Thick sewing thread runs cooler through the needle when it carries a little silicone oil. It picks this up from a felt in a pot on top of the machine's arm. Design the pot; felt and lid exist.

- The arm has a reamed hole of 25 mm diameter, 18 mm deep, in a milled top face. It opens into the hollow arm, and the pot must also close it for good.
- Felt: 58 mm diameter, 6.5 mm thick, lying flat on the pot's floor.
- Lid: a spigot of 57.6 mm diameter and 3 mm length, under a rim of 66 mm.
- An air cylinder's mount stands behind. Stay within 38 mm of the hole's axis.
- No oil may leak from the pot into the arm.
- 200 a year.

One solid piece does both jobs: a pot above and a plug below. It is turned from 6061 aluminium, milled hollow and anodised, so silicone oil and damp do not harm it.

The plug is 25.06 mm across, 0.06 mm tighter than the hole, and 10 mm long with a tapered tip. It presses in and stays without screws. Since it is solid, no oil can pass into the arm. A neck of 40 mm diameter and 6 mm height rests on the milled face.

The recess is 58 mm wide and 10 mm deep, which takes the 6.5 mm felt and the lid's 3 mm spigot with 0.5 mm to spare. Its floor is 3 mm thick. The 4 mm wall brings the outside to 66 mm, flush with the lid and inside the room given.

The part in build123d (millimetres):

```python
"""Oil pot."""

from build123d import *

POT_R = 33
POT_BORE = 58
POT_Z = (9, 19)
PRESS = 0.03
RIGHT = (1, 0, 0)
BACK = (0, 1, 0)
UP = (0, 0, 1)
CUT = Mode.SUBTRACT


def across(axis, at):
    """The sketch plane across an axis; its coordinates are Y, Z for "X", X, Z for "Y" and X, Y for "Z"."""
    return {"X": Plane.YZ.offset(at), "Y": Plane.XZ.offset(-at), "Z": Plane.XY.offset(at)}[axis]


def outline(*corners):
    """A polygon; a corner's third number is its radius."""
    area = sum(a[0] * b[1] - b[0] * a[1] for a, b in zip(corners, corners[1:] + corners[:1]))
    with BuildSketch() as sketch:
        Polygon(*[corner[:2] for corner in corners[::1 if area > 0 else -1]], align=None)
        for u, v, *radius in corners:
            if radius and radius[0]:
                fillet(sketch.vertices().sort_by_distance((u, v, 0))[0], radius[0])
    return sketch.sketch


def disc(d, at=(0, 0)):
    with BuildSketch() as sketch:
        with Locations(at):
            Circle(d / 2)
    return sketch.sketch


def prism(axis, sketch, span, mode=Mode.ADD, taper=0):
    """Extrudes a sketch along an axis, from the first value of span to the second."""
    plane, way = across(axis, span[0]), Vector({"X": RIGHT, "Y": BACK, "Z": UP}[axis]) * (1 if span[1] > span[0] else -1)
    for face in (plane * sketch).faces():
        extrude(face if face.normal_at().dot(way) > 0 else -face, abs(span[1] - span[0]), way, taper=taper, mode=mode)


def turned(*profile, mode=Mode.ADD):
    """Revolves corners (radius, z) about Z."""
    revolve(Plane.XZ * outline(*profile), Axis.Z, mode=mode)


with BuildPart() as pot:  # holds silicone oil for the thread, and plugs the arm's front core hole
    turned((0, -10), (12, -10), (12.5 + PRESS, -9), (12.5 + PRESS, 0), (20, 0), (20, 6), (POT_R, 6), (POT_R, POT_Z[1]), (0, POT_Z[1]))
    prism("Z", disc(POT_BORE), POT_Z, CUT)

result = pot.part
```
